We need a lid for the encoder at the back of a 750 W servo motor, 20,000 a year. Measure from the shaft axis and the rear bracket's back face.

The bracket's outline is a circle of 39.6 mm radius with four pads, 48 mm wide and 80 mm across. Mounting screws pass close outside, so keep within it. The bracket has four M3 threads at x = ±36.2, y = ±20.4. Pockets for other screw heads, of 3.9 mm radius, stand open at x = ±20.4, y = ±36.3 and must stay outside the seal. The seal is 1 mm rubber, to be squeezed to 0.8 mm.

The encoder is 38 mm across and reaches 17 mm back; its lead needs slack behind it. A lead outlet sits on top, 8 mm back. From its middle, x right and y rearward seen from above, it needs a 4.5 mm hole at (0.9, -1.2) and M2 threads at (5.7, 4.2) and (-5.7, -4.2). You have 45 mm of length. IP55.

A380 die casting gives walls, bosses and screw pockets in one shot, and metal that takes the M2 threads directly. The outline follows the bracket, with 1.2° of draft outside and 1.8° in the main room.

The end and sides are 2.8 mm thick. Top and bottom are about 4 mm at the rim, which gives an M2 thread some ten turns. The rim widens round the four open pockets to a radius of 5.2 mm, so about 1.3 mm of seal remains inside each.

Four feet reach 0.8 mm below the rim and stand on the bracket. They set the rubber's squeeze, however hard the screws are driven. The M3 heads sit in notches 22 mm behind the bracket, open to the corners, so nothing stands out. The cover ends 30 mm behind the bracket. That leaves about 10 mm behind the encoder for a loop of its lead.

CAD program (build123d, mm):

```python
"""Large encoder cover.

z runs to the rear from the motor's front mounting face, so the rear bracket's back face is at z = 115.
+y is up and +x is the far side: seen from above with the rear at the top, +x runs left, against the x given for the outlet.
"""

import math
from build123d import *

class Large:
    """750 W, 2.39 N m at 3,000 rpm, 4.4 A."""
    name = "Large"
    side, corner, flange = 80, 7, 7.5
    stand = Location((0, 0, side / 2))
    bolt_circle, bolt_hole, bolt_angles = 90, 7, (45, 135, 225, 315)  # 80 mm servo flange, for M6
    pilot, pilot_high = 70, 3  # h7
    barrel, pad = 39.6, 24  # radius of the round body, half width of its four flats
    lug = pad
    front_end, frame_end, rear_end, length = 15, 106, 115, 145
    seam_at, seam_wide, seam_deep = 22.5, 0.5, 0.25
    shaft, reach, collar = 16, 40, 3.5  # h6
    key, key_long, key_deep = 5, 32.5, 3  # DIN 6885; 30 straight, and the round end
    end_tap, end_tap_deep = 4, 8
    recess, recess_floor = 66, 4
    dish, dish_foot, dish_top, dish_hole, sheet = 47.4, 49, -2.4, 21, 0.8
    plate, crown, crown_high = 65, 42, 0.4
    plate_screw_circle, plate_screw_angles = 56.2, (90, 210, 330)
    hood_at, hood_high, hood_flat = 91, 10.4, 13
    hood_screws, hood_ears = ((8, 19), (-13, 8)), (5.6, 1.6)
    hood_exit = (-10.5, 19)
    outlet_at, outlet_high, outlet_foot, outlet_top, outlet_ear = 123, 8, 17, 16.4, 5.6
    outlet_pockets = [(6.2, -4.8, 1.1), (-6.4, -0.3, 0.9)]
    label_at, label_size = 56, (30, 34)
    cover_notch, cover_wall = 137, 2.8
    gasket, gasket_set, gasket_inset = 1, 0.8, 0.2  # rubber under the cover: free, squeezed, behind the outside
    cover_screw, cover_screws = 3, [(x * 36.2, y * 20.4) for x in (1, -1) for y in (1, -1)]
    cover_notches = cover_screws
    cover_stop, cover_stops = 2.8, [(x * 37.2, y * 16) for x in (1, -1) for y in (1, -1)]
    tie, tie_hole, tie_seat, tie_deep = 4, 4.3, 109.5, 7
    ties = [(x * 20.4, y * 36.3) for x in (1, -1) for y in (1, -1)]
    front_bearing, front_bearing_at = (20, 27, 42, 12), 3  # 6004: bore, inner ring, outside, width
    rear_bearing, rear_bearing_at = (15, 21.4, 35, 11), 100  # 6202
    wave, wave_free, preload = (34.6, 29, 0.4, 1.7), 3, 60  # outside, inside, sheet, working height; free height; newtons
    circlip = (19, 1.2, 4, 2.6, 2, 4, 3.6)  # DIN 471: groove, thickness, lug, back, hole, lug width, gap
    nose, nose_at, lip, shim, holding, holding_thick = 45, 0.8, 36, 0.2, 66, 3
    spigot, rear_spigot, pocket, pocket_floor, seat = 3, 2, (21.5, 35.5), 110, 117
    shoulders = (25, 19, 7)  # for the front bearing, the rear bearing and the encoder's hub
    neck, o_ring, sealed = 75, 74, 79.4  # the frame's bore ahead of the stack, its seal, and the recess in its rear face
    rebate = 28  # width over which that recess runs up to the hood's gasket
    stator, shrink_fit, bore, stack_at, sheets = 76, 0.09, 35.4, 26, 130
    tooth, shoe, yoke, opening, tip = 5.5, 19.8, 33.6, 2.4, 0.8
    rotor, magnet, magnets, wrap = 33.6, 3, 2, 0.2
    liner, wedge, coil_at = 0.25, 0.35, 20.2
    wire, turns, lane = 0.63, 72, 1.8  # laid in layers, the wire fills 67% of the room beside the needle's lane; 0.63 ohm a phase
    cap, rim, rim_high, insulator, gate_pocket = 1.2, 1.4, 5, 7, 6
    pin, pin_circle, pin_boss, pin_deep, pin_long = 1, 71.2, 3.2, 3, 7.2
    board, board_hole, tab_at, pad_high, notch, notch_play = 1.6, 46, 3, 5.5, 12.2, 4
    lead, core_size, amps = 5.7, "0.5", 4.4
    phase_tail, earth_tail, encoder_tail = 13, 12, 55  # cores beyond the jackets
    earth_screw, earth_at = 2.5, (6, 11.7)
    earth_spot, earth_sunk, earth_washer = 6, 0.15, (2.7, 5.5, 0.4)  # the lug's bare seat; DIN 6798 A


class Small:
    """30 W, 0.095 N m at 3,000 rpm, 0.42 A."""
    name = "Small"
    side, corner, flange = 40, 3.5, 5
    stand = Location((72, -2, side / 2), (0, 0, 3))
    bolt_circle, bolt_hole, bolt_angles = 46, 4.3, (45, 225)  # 40 mm servo flange, for M4
    pilot, pilot_high = 30, 2.5  # h7
    relief, pad, lug = 22, 11.8, 12.5  # radius of the two round corners; how far the top flat reaches over one, on the frame and behind it
    front_end, frame_end, rear_end, length = 7, 32, 37, 69.5
    shaft, reach, collar = 6, 25, 3  # h6
    key, key_long, key_deep = 2, 15, 1.2  # DIN 6885; 14 straight, and the round end
    end_tap, end_tap_deep, end_sink = 2.5, 5, 3.2
    ring, ring_pitch, ring_hole = 26, 0.5, 11.5
    spanner_circle, spanner_hole, spanner_deep, spanner_angles = 21.8, 1.8, 1.1, (-7, 173)
    hood_at, hood_high, hood_flat = 25, 8.2, 15
    hood_screws, hood_ears = ((12.7, 9.5), (-10.2, 9.9)), (1.6, 1.6)
    hood_bay, hood_exit = 4.4, (-6.3, 19)  # the far screw stands in a bay, clear of the mounting screw's way
    outlet_at, outlet_high, outlet_foot, outlet_top, outlet_ear = 62, 6.8, 24, 19, 3.2
    outlet_pockets = [(7.6, -3.9, 2), (8.4, 0, 1), (-8.2, 0.8, 1.8)]
    label_at, label_size = 15.5, (20, 12)
    cover_notch, cover_wall = 63, 1.5
    outlet_rib, outlet_pilot_deep = (4.4, 8.3), 5.9  # the outlet's screws end blind in two ribs
    gasket, gasket_set, gasket_inset = 1.5, 1, 0  # sponge, which the plastic cover squeezes without warping
    cover_screw, cover_screws = 2, [(-16.6, 16.6), (16.6, -16.6)]
    cover_notches = [(-16.6, 9), (16.6, -9)]
    cover_stop, cover_stops = 1.5, [(-12.8, 18.6), (12.8, -18.6), (-18.6, 7.8), (18.6, -7.8)]
    tie, tie_hole, tie_seat, tie_deep = 2.5, 2.8, 33.5, 4.3
    ties = [(-16.3, 12.1), (16.3, -12.1)]
    front_bearing, front_bearing_at = (8, 12.5, 22, 7), 0  # 608
    rear_bearing, rear_bearing_at = (6, 10.2, 19, 6), 30  # 626
    wave, wave_free, preload = (18.6, 15.3, 0.25, 1), 1.6, 25
    circlip = (7.6, 0.8, 3.2, 1.5, 1.2, 2.4, 1.8)
    lip, ring_relief = 18, 1.1
    spigot, rear_spigot, pocket, pocket_floor, seat = 2, 1.5, (11.5, 15.6), 34.5, 38.5
    shoulders = (10.5, 8.5, 5.8)
    neck, o_ring, sealed = 34.4, 34, 38.6
    rebate = 24
    stator, shrink_fit, bore, stack_at, sheets = 35, 0.06, 19.4, 12.8, 23
    tooth, shoe, yoke, opening, tip = 2.5, 10.8, 15.3, 1.4, 0.55
    rotor, magnet, magnets, wrap = 18.5, 2, 1, 0.1
    liner, wedge, coil_at = 0.125, 0.25, 11.15
    wire, turns, lane = 0.106, 300, 0.7  # 59% fill, 21.7 ohm a phase
    cap, rim, rim_high, insulator, gate_pocket = 0.8, 0.9, 2.6, 3.2, 2
    pin, pin_circle, pin_boss, pin_deep, pin_long = 0.6, 32.5, 2.1, 1.6, 3.6
    board, board_hole, tab_at, pad_high, notch, notch_play = 1, 22.5, 0, 4.8, 14.2, 1.1
    lead, core_size, amps = 4.8, "0.25", 0.42
    phase_tail, earth_tail, encoder_tail = 16, 9.3, 55
    earth_screw, earth_at, earth_tap_deep, hood_tap_deep, tie_well = 2, (6.3, 9.5), 3.7, 4.3, 4.8
    earth_spot, earth_sunk, earth_washer = 5.4, 0.3, (2.2, 4.5, 0.3)


LAMINATION = 0.5
DRAFT = 1.2
CORE_DRAFT = 3
OUTLET_LONG, OUTLET_SCREWS = 14, ((5.7, 4.2), (-5.7, -4.2))
TAPPING_PILOT = 1.85  # for a 2.2 screw in glass-filled plastic
EXIT = 35  # degrees off the axis at which the leads leave, to the far side
WIRE_HOLE = 4.5
WIRE_HOLE_BACK = 1.5
PAN_HEAD = {2: (4, 1.6), 2.2: (4.2, 1.8), 2.5: (5, 2.1), 3: (5.6, 2.4)}
for m in (Large, Small):
    m.stack = m.sheets * LAMINATION
    m.stack_end = m.stack_at + m.stack
    m.board_at = m.stack_end + m.insulator
    m.pin_at = m.stack_end + m.rim_high - m.pin_deep
    m.collar_at, m.collar_end = m.stack_end + m.cap, m.pin_at + m.pin_long + 1.2
    m.core = m.rotor - 2 * m.magnet
    m.wave_at = m.rear_bearing_at + m.rear_bearing[3]
    m.bore_floor = m.wave_at + m.wave[3]
    m.cover_at = m.rear_end + m.gasket_set
    m.magnet_long = m.stack / m.magnets
    m.insulator_wide = m.neck - 0.2
UP = (Align.CENTER, Align.CENTER, Align.MIN)
EXIT_WAY = Vector(0, 1).rotate(Axis.Z, EXIT)


def lean(depth, degrees=CORE_DRAFT):
    return depth * math.tan(math.radians(degrees))


def level(z):
    return Plane.XY.offset(z)


def on_top(m, x, y):
    """A place on the top flat: x to the right seen from above, y to the rear from the mounting face."""
    return Plane((-x, m.side / 2, y), x_dir=(-1, 0, 0), z_dir=(0, 1, 0)).location


def on_cover(m):
    """The outlet's seat on the drafted top of the cover."""
    return on_top(m, 0, m.cover_at) * Rot(-DRAFT, 0, 0) * Pos(0, m.outlet_at - m.cover_at)


def body_section(m, z=0, inset=0, pad=None):
    """The outline that brackets, frame and cover share: relieved wherever a mounting screw must pass."""
    half, pad = m.side / 2 - inset, (pad or m.pad) - inset
    with BuildSketch(level(z)) as sketch:
        if m is Large:
            Circle(m.barrel - inset)
            Rectangle(2 * pad, 2 * half)
            Rectangle(2 * half, 2 * pad)
            fillet([v for v in sketch.vertices() if math.hypot(v.X, v.Y) < m.barrel + 0.1], 5 + inset)
            fillet([v for v in sketch.vertices() if math.hypot(v.X, v.Y) > math.hypot(half, pad) - 0.1], 2)
        else:
            Rectangle(2 * half, 2 * half)
            fillet([v for v in sketch.vertices() if v.X * v.Y < 0], m.corner - inset)
            fillet([v for v in sketch.vertices() if abs(v.X + v.Y) > 2 * half - 0.1], m.relief - inset)
            with Locations((pad, half)):
                Rectangle(half, half, align=Align.MAX)
            fillet([v for v in sketch.vertices() if abs(v.X - pad) < 0.01 and v.Y > 0], 1.2)
    return sketch.sketch


def drafted(sketch, high, degrees=DRAFT):
    with BuildPart() as body:
        extrude(sketch, high, taper=degrees)
    return body.part


def corner_notches(points, floor, radius, high):
    """Rooms for screw heads, open to the corner and to the rear."""
    top = radius + lean(high, 2)
    with BuildPart() as notches:
        for x, y in points:
            with BuildSketch(Plane((x + math.copysign(6, x), y + math.copysign(6, y), floor + high), z_dir=(0, 0, -1))):
                RectangleRounded(12 + 2 * top, 12 + 2 * top, top)
            extrude(amount=high, taper=2)
    return notches.part


def cover_room(m, z):
    """The inside of the cover at its rim."""
    with BuildSketch(level(z)) as sketch:
        add(body_section(m, inset=m.cover_wall, pad=m.lug))
        if m is Large:
            Rectangle(m.side, m.side - 8, mode=Mode.INTERSECT)  # top and bottom are thick enough to tap
            bosses = [(m.ties, 5.2), (m.cover_screws, 3.8)]
            for points, radius in bosses:
                with Locations(*[(x + math.copysign(3, x), y + math.copysign(3, y)) for x, y in points]):
                    RectangleRounded(6 + 2 * radius, 6 + 2 * radius, radius, mode=Mode.SUBTRACT)
            offset(amount=-1.8)
            offset(amount=1.8)
    return sketch.sketch


def cover_core(m):
    """All that is hollow in the cover."""
    end = m.length - m.cover_wall
    with BuildPart() as room:
        add(drafted(cover_room(m, m.cover_at), end - m.cover_at, 1.8 if m is Large else DRAFT))
        if m is Small:
            add(corner_notches(m.cover_notches, m.cover_notch - 2, 2.2 + m.cover_wall, 10), mode=Mode.SUBTRACT)
            with BuildSketch(Plane((0, m.side / 2, end), z_dir=(0, 0, -1))):
                with Locations(*[(x, 0) for x, _ in OUTLET_SCREWS]):
                    RectangleRounded(m.outlet_rib[0], 2 * m.outlet_rib[1], 1.8)
            extrude(amount=end - m.outlet_at + OUTLET_LONG / 2, taper=DRAFT, mode=Mode.SUBTRACT)
        with Locations(*[(x, y, m.cover_at) for x, y in m.cover_stops]):
            Cone(m.cover_stop, m.cover_stop + lean(end - m.cover_at, 2 if m is Large else DRAFT), end - m.cover_at, align=UP, mode=Mode.SUBTRACT)
        hole, long = (m.cover_screw + 0.3) / 2, m.cover_notch - m.cover_at
        with Locations(*[(x, y, m.cover_at) for x, y in m.cover_screws]):
            Cone(hole + lean(long, 0.8), hole, long, align=UP)
    return room.part


def outlet_holes(m):
    """The wire hole and the two screw holes under the outlet: place and diameter."""
    return [(on_cover(m) * Pos(EXIT_WAY * -WIRE_HOLE_BACK), WIRE_HOLE)] + [(on_cover(m) * Pos(x, y), 2 if m is Large else TAPPING_PILOT) for x, y in OUTLET_SCREWS]


def cover_blank(m):
    with BuildPart() as cover:
        add(drafted(body_section(m, m.cover_at, pad=m.lug), m.length - m.cover_at))
        fillet(cover.edges().group_by(Axis.Z)[-1], 0.8 if m is Large else 0.4)
        add(corner_notches(m.cover_notches, m.cover_notch, PAN_HEAD[m.cover_screw][0] / 2 + 0.25, 10), mode=Mode.SUBTRACT)
        add(cover_core(m), mode=Mode.SUBTRACT)
        with BuildSketch(level(m.rear_end)):  # feet that set the gasket's squeeze
            with Locations(*m.cover_stops):
                Circle(m.cover_stop)
            add(cover_room(m, 0), mode=Mode.INTERSECT)
        extrude(amount=m.gasket_set)
    return cover.part


MOTORS = (Large, Small)
L, S = MOTORS
m = L

with BuildPart() as cover:
    add(cover_blank(m))
    for place, diameter in outlet_holes(m):
        with Locations(place):
            Cylinder(diameter / 2, 2 * m.outlet_pilot_deep if diameter == TAPPING_PILOT else 12, mode=Mode.SUBTRACT)

result = cover.part
```
